A servo motor turns a robot's base through a spur pair, and this part is the driving half of that pair. Measured from the motor's flange face, the 22 mm shaft, with a 6 mm key and an M6 thread in its end, runs from 6 to 55 mm; a 55 × 80 × 13 mm ball bearing, free to slide in its housing, belongs at 66 to 79 mm; the driven gear (105 teeth, module 2, 20°, teeth thinned by 0.1 mm) lies at 83 to 101 mm on an axis 140 mm away; the room ends at 105 mm, and everything enters through the bearing's 80 mm seat. It takes 30 N m at peak, both ways, at about 2,000 rpm in grease, with at most 0.16 mm of play in the finished mesh; the shop can't grind teeth, and makes 300 a year.

The centre distance of 140 mm leaves 140 − 105 = 35 teeth, on a 70 mm pitch circle. The peak force is 30 / 0.035 = 857 N, and bending at the root about 857 / (18 × 2 × 0.37) = 64 MPa. Wear therefore sets the material: 16MnCr5, turned, hobbed and case hardened.

The teeth are thinned by 0.1 mm. With the gear's 0.1 that makes 0.2 of play, of which the quench should leave 0.06 to 0.14. They are 20 mm wide, 1 mm past the gear at each end, and their 74 mm tips pass the 80 mm seat.

The bearing sits 3 mm from the teeth, on a ground 55.01 mm journal between a 61 mm shoulder and a circlip groove. The ground 22 mm bore ends at 56 mm, 1 mm past the shaft, so a washer and end screw clamp the part and not the shaft. From there a 30 mm bore lets both in from the toothed end.

The model, in FreeCAD:

```python
"""J1 pinion."""

import math
import FreeCAD as App
import Part
from FreeCAD import Vector

BEARING_PRESS = 0.02
LEAD_IN = 0.5
J1_MODULE = 2
J1_PINION_TEETH = 35
PINION_BEARING = (55, 80, 13)
PINION_BEARING_Z = 306
CIRCLIP, CIRCLIP_GROOVE = (52, 62, 2), 2.15  # DIN 471 for 55: groove, outside and thickness; the groove's width
PAD_TOP = 385
SHAFT_D, KEY = 22, 6  # the servo's shaft
PINION_JOURNAL, PINION_SHOULDER = PINION_BEARING[0] + BEARING_PRESS / 2, PAD_TOP - PINION_BEARING_Z  # k5
KEYWAY_DEPTH = {3: 1.4, 4: 1.8, 5: 2.3, 6: 2.8}
J1_BACKLASH = 0.1  # the quench takes 0.06 to 0.14 of this large pair's 0.2, and the shop has no tooth grinder

BOTTOM, JOURNAL_Z, TEETH_Z, TOP = 6, 59, 82, 102
SHAFT_END = 56


def polar(r, angle):
    return Vector(r * math.cos(math.radians(angle)), r * math.sin(math.radians(angle)), 0)


def involute_teeth(module, teeth, backlash):
    """A 20 degree spur gear with a tooth on +x."""
    pitch_r = module * teeth / 2
    base_r, tip_r, root_r = pitch_r * math.cos(math.radians(20)), pitch_r + module, pitch_r - 1.25 * module

    def half_tooth(r):
        roll, at_pitch = math.acos(min(base_r / r, 1)), math.radians(20)
        return math.degrees((math.pi * module / 2 - backlash) / (2 * pitch_r) + math.tan(at_pitch) - at_pitch - math.tan(roll) + roll)

    edges, radii, step = [], (root_r, pitch_r, tip_r), 360 / teeth
    for angle in (step * k for k in range(teeth)):
        rising, falling = ([polar(r, angle + side * half_tooth(r)) for r in radii] for side in (-1, 1))
        edges += [
            Part.Arc(*rising).toShape(),
            Part.LineSegment(rising[2], falling[2]).toShape(),
            Part.Arc(*falling[::-1]).toShape(),
            Part.LineSegment(falling[0], polar(root_r, angle + step - half_tooth(root_r))).toShape(),
        ]
    return Part.Face(Part.Wire(edges))


def turn(points):
    """Revolve a closed (radius, z) outline about Z."""
    wire = Part.makePolygon([Vector(r, 0, z) for r, z in [*points, points[0]]])
    return Part.Face(wire).revolve(Vector(0, 0, 0), Vector(0, 0, 1), 360)


# Turned blank; its gear rim stands proud of the tooth tips until the teeth are cut
c = LEAD_IN
journal_r = PINION_JOURNAL / 2
tip_r = J1_MODULE * (J1_PINION_TEETH + 2) / 2
outside = [
    (21 - c, BOTTOM), (21, BOTTOM + c), (21, JOURNAL_Z),
    (journal_r - c, JOURNAL_Z), (journal_r, JOURNAL_Z + c), (journal_r, PINION_SHOULDER),
    (30.5 - c, PINION_SHOULDER), (30.5, PINION_SHOULDER + c), (30.5, TEETH_Z),
    (tip_r - c, TEETH_Z), (tip_r + c, TEETH_Z + 2 * c), (tip_r + c, TOP - 2 * c), (tip_r - c, TOP),
]
shaft_r = SHAFT_D / 2
bore = [
    (shaft_r + c, BOTTOM), (shaft_r, BOTTOM + c), (shaft_r, SHAFT_END - c), (shaft_r + c, SHAFT_END),
    (15, SHAFT_END), (15, TOP - c), (15 + c, TOP),
]
part = turn(outside + bore[::-1])

# Keyway
reach = shaft_r + KEYWAY_DEPTH[KEY]
part = part.cut(Part.makeBox(reach, KEY, SHAFT_END - BOTTOM, Vector(0, -KEY / 2, BOTTOM)))

# Teeth, with a gap on +x
gear = involute_teeth(J1_MODULE, J1_PINION_TEETH, J1_BACKLASH).extrude(Vector(0, 0, TOP - TEETH_Z))
gear.rotate(Vector(0, 0, 0), Vector(0, 0, 1), 0.5 * 360 / J1_PINION_TEETH)
gear.translate(Vector(0, 0, TEETH_Z))
hob = Part.makeCylinder(J1_MODULE * (J1_PINION_TEETH + 4) / 2, TOP - TEETH_Z, Vector(0, 0, TEETH_Z)).cut(gear)
part = part.cut(hob)

# Circlip groove
groove_z = PINION_SHOULDER - PINION_BEARING[2] - CIRCLIP_GROOVE
groove = Part.makeCylinder(CIRCLIP[0], CIRCLIP_GROOVE, Vector(0, 0, groove_z)).cut(
    Part.makeCylinder(CIRCLIP[0] / 2, CIRCLIP_GROOVE, Vector(0, 0, groove_z)))
part = part.cut(groove)

result = part
Part.show(result)
```
